Two flight controllers on a drone must be shielded from rotor vibration, which comes at 31 to 55 Hz. They share one carrier on four soft bobbins. From the carrier's centre, the bobbins stand at ±123 mm along and ±17 across. Each is 10 mm wide with an M3 thread on top and a stiffness of 1 N/mm upright. The controllers weigh 75 g each, measure 94 x 44 mm, and are stuck down with their centres at ±68 mm along. Their cables drop at the centre through an opening of 36 x 16 mm in the deck below. The carrier sits under a closed cover. The run is 120 a year.

To shield the controllers from 31 Hz upward, the mass on the bobbins must bring the natural frequency under 31 / √2 = 22 Hz. A plate of 262 x 52 x 3 mm weighs about 88 g with its openings, so 238 g rides on 4 N/mm. That gives √(4000 / 0.238) / 2π = 21 Hz upright. At the hover speed of 2550 rpm, 42.5 Hz, some 30% of the shake gets through. Isolation begins at about 29 Hz: at 31 Hz, the slowest rotor speed, about 80% of the upright shake gets through. The thickness is there for its weight. A plate of 1.5 mm weighs only 44 g, which leaves 194 g on the bobbins at 23 Hz, and the shake at 31 Hz is then passed on about 1.2 times.

A flat plate is all that this needs, laser-cut from 7075 sheet and anodised. It reaches just past the bobbins, with 3.4 mm holes for their screws.

The middle has a window of 36 x 16 mm right over the deck's opening, so the cables drop straight through. The controllers' inner ends are 21 mm from the centre and leave it free. Each controller also sits over a window of 60 x 22 mm. A frame 11 mm wide along its sides and 17 at its ends remains to stick it to.

The part in build123d (millimetres):

```python
"""Avionics tray."""

from functools import cache
from build123d import *

def corners(x, y):
    return [(x, y), (-x, y), (-x, -y), (x, -y)]


CLEAR = {3: 3.4, 4: 4.5, 5: 5.5, 6: 6.6}
BAY_WINDOW = (36, 16)
TRAY = (262, 52, 3)  # thick for its weight, which keeps the tray on its bobbins under 22 Hz
DAMPERS = corners(123, 17)
PILOT_X = 68


@cache
def make_avionics_tray():
    with BuildPart() as p:
        with BuildSketch():
            RectangleRounded(*TRAY[:2], 6)
            RectangleRounded(*BAY_WINDOW, 5, mode=Mode.SUBTRACT)
            with GridLocations(2 * PILOT_X, 0, 2, 1):
                RectangleRounded(60, 22, 6, mode=Mode.SUBTRACT)
            with Locations(*DAMPERS):
                Circle(CLEAR[3] / 2, mode=Mode.SUBTRACT)
        extrude(amount=TRAY[2])
    return p.part


result = make_avionics_tray()
```
